At the entrance to a service platform one upright carries the ends of two safety ropes and holds the cabinet door open. It stands in a socket of 33 mm bore and 100 mm length, whose top is the datum; an 8 mm lock pin crosses the socket 50 mm below, and two screws clamp the upright. Couplers made for 32 mm tube grip it at 418 and 1018 mm, and rope eyes are welded on at 518 and 1068 mm. A magnetic door holder with an M8 stud, 10 mm long, goes in at 778 mm, facing 19° forward of square to the travel. Someone may lean on the top, 1208 mm up, with 500 N rearward. It must lift out for transport; 40 a year, outdoors.

Socket and couplers fix the outside at 32 mm, so only the wall is left to carry the load. The moment at the socket's mouth is 500 N × 1208 mm = 604 N·m. A 4 mm wall would bear 275 MPa, a margin of only 1.3 on the 355 MPa of S355; with 8 mm it is 200 MPa, a margin of 1.8. The thick wall also gives the door holder's stud 8 mm of thread, with no welded nut.

The post is sawn from tube to 1320 mm, which lets it pass 12 mm through the socket. The 8.5 mm hole for the lock pin runs across the travel. For a rearward push it therefore lies near the neutral axis, where it costs little strength. The M8 hole goes through one wall only and points almost the same way.

Nothing is bent, so a saw, a drill and a tap finish the piece before the eyes are welded on.

CAD program (CadQuery, mm):

```python
"""Rope post, standing on its foot at z = 0; the socket's top, from which the brief measures, is at z = 112. x points right and y forward."""

import math
import cadquery as cq

BEAM_W, BEAM_H, DECK_Z = 50, 100, 1622
BEAM_MID = DECK_Z - BEAM_H / 2
REAR_Y = 185
RAIL_D = 32
RAIL_FOOT = 1510
RAIL_TOP = 2830
POST_WALL = 8
SOCKET_D = 40
LOCK_HOLE = 8.5
DOOR_HOLDER_Z = 2400
DOOR_HOLDER_L = 40
RAIL_Y = REAR_Y - (BEAM_W + SOCKET_D) / 2
POST_X = -440
CAB_W = 1050
CAB_Y = 650
DOOR_DEPTH = 22
DOOR_GAP = 3
HINGE_D = 16
DOOR_FACE = -DOOR_GAP - DOOR_DEPTH
HINGE_AT = (-CAB_W / 2 - HINGE_D / 2 - 1, -4)
UP = (0, 0, 1)


def polar(r, angle):
    return r * math.cos(math.radians(angle)), r * math.sin(math.radians(angle))


RAIL_H, RAIL_PIN_Z = RAIL_TOP - RAIL_FOOT, BEAM_MID - RAIL_FOOT


def pinned_tube(d, wall, length, pin_z):
    pin_hole = cq.Workplane("YZ").center(0, pin_z).circle(LOCK_HOLE / 2).extrude(d, both=True)
    return cq.Workplane("XY").circle(d / 2).circle(d / 2 - wall).extrude(length).cut(pin_hole)


TO_POST = cq.Vector(POST_X - HINGE_AT[0], RAIL_Y - (CAB_Y + HINGE_AT[1]))
DOOR_ASIDE = HINGE_AT[1] - DOOR_FACE + RAIL_D / 2 + DOOR_HOLDER_L
DOOR_SWING = round(math.degrees(math.atan2(-TO_POST.y, TO_POST.x) - math.asin(DOOR_ASIDE / TO_POST.Length)), 2)
DOOR_HOLDER = cq.Plane(
    origin=(*polar(RAIL_D / 2, 90 - DOOR_SWING), DOOR_HOLDER_Z - RAIL_FOOT),
    xDir=UP,
    normal=(*polar(1, 90 - DOOR_SWING), 0),
)


def make_rope_post():
    holder_hole = cq.Workplane(DOOR_HOLDER).circle(8 / 2).extrude(-RAIL_D / 2)
    return pinned_tube(RAIL_D, POST_WALL, RAIL_H, RAIL_PIN_Z).cut(holder_hole)


result = make_rope_post()
```
